- The upright pivot on which a monitor arm swings. Datum: its bottom face and axis.
- It stands on a foot plate. Three M6 screws come up from below, on a 17 mm circle at 0, 115 and 245 degrees from the front, and reach 12.5 mm into the post.
- The arm turns on it in a plastic bush, 43 mm high, with a bore of 28.2 mm at the bottom that narrows by 1 degree per side. The bush's flange rests on the foot plate.
- An M6 set screw in the arm points at the axis, 24 mm up. Its steel end reaches in to a radius of 12.9 mm, and its 3 mm nylon tip to 11.25 mm. It must keep the arm from lifting off, yet let it turn.
- The arm has a lug, 8 mm wide, from 43.5 mm up and from a radius of 7 mm outwards. It points backwards when the arm points forwards. The post must stop it 90 degrees to each side.
- Load: 36 N m of bending. Weight counts.
- Yearly need: 60,000.

Round, coaxial and under bending: this is a turned part. I take free-cutting steel 11SMnPb30 from bar, and zinc plate it.

The journal is 28 mm at the foot and narrows by 1 degree per side, to match the bush. A groove 6.4 mm wide and 22.5 mm in diameter takes the set screw's end.

The top 6 mm is milled away, except for a wall in front whose flat face lies 4.1 mm ahead of the axis. The 8 mm lug swings over the step and meets that wall at 90 degrees either way.

An 18 mm bore, 27 mm deep from the top, saves about 47 g. The thinnest ring is then at the groove: even with the whole moment there, 36,000 / 660 mm³ = 55 MPa, which is low for this steel.

The M6 holes are drilled 18 mm deep and end below the groove. Their uneven spacing lets the post fit one way only, which puts the stop in the right place.

The part in FreeCAD (millimetres):

```python
"""Post. The arm's lug runs over the step, and meets the wall that is left standing in front of it."""

from math import cos, radians, sin, tan

import FreeCAD as App
import Part
from FreeCAD import Vector

POST_D, POST_H, POST_PCD, POST_GROOVE_Z, POST_TAP, POST_DRILL = 28, 49, 17, 24, 15, 18
POST_BORE = 18
POST_BORE_DEPTH = 27
STEP_H, LUG_W = 6, 8  # a step on the post and a lug in the arm end the swing at the desk's edge
GROOVE_D = 22.5
GROOVE_W = 6.4
TAPER = 1
DRAFT = 1


def lean(depth, angle=DRAFT):
    return depth * tan(radians(angle))


POST_HOLES = [(POST_PCD / 2 * sin(radians(a)), -POST_PCD / 2 * cos(radians(a))) for a in (0, 115, 245)]  # uneven, so that the post fits one way only
POST_BUSH_H = POST_H - STEP_H


def turned(corners):
    """A round piece from its (r, z) corners."""
    points = [Vector(x, 0, z) for x, z in corners]
    profile = Part.Face(Part.makePolygon(points + points[:1]))
    return profile.revolve(Vector(0, 0, 0), Vector(0, 0, 1), 360)


def journal(height, groove):
    """(r, z) corners of the post: the taper that the bush is moulded with, and the grub screw's groove."""
    r = lambda z: POST_D / 2 - lean(z, TAPER)
    low, high = groove - GROOVE_W / 2, groove + GROOVE_W / 2
    return [(r(0), 0), (r(low), low), (GROOVE_D / 2, low), (GROOVE_D / 2, high), (r(high), high), (r(height - 1), height - 1), (r(height) - 1, height)]


r, floor = POST_BORE / 2, POST_H - POST_BORE_DEPTH
post = turned([(0, 0), *journal(POST_H, POST_GROOVE_Z), (r, POST_H), (r, floor), (0, floor - lean(r, 20))])

step = Part.makeBox(POST_D, POST_D, STEP_H, Vector(-POST_D / 2, -LUG_W / 2 - lean(STEP_H), POST_BUSH_H))
post = post.cut(step)

for x, y in POST_HOLES:
    post = post.cut(Part.makeCylinder(3, POST_TAP, Vector(x, y, 0)))  # M6
    post = post.cut(Part.makeCylinder(2.5, POST_DRILL, Vector(x, y, 0)))

result = post
Part.show(result)
```
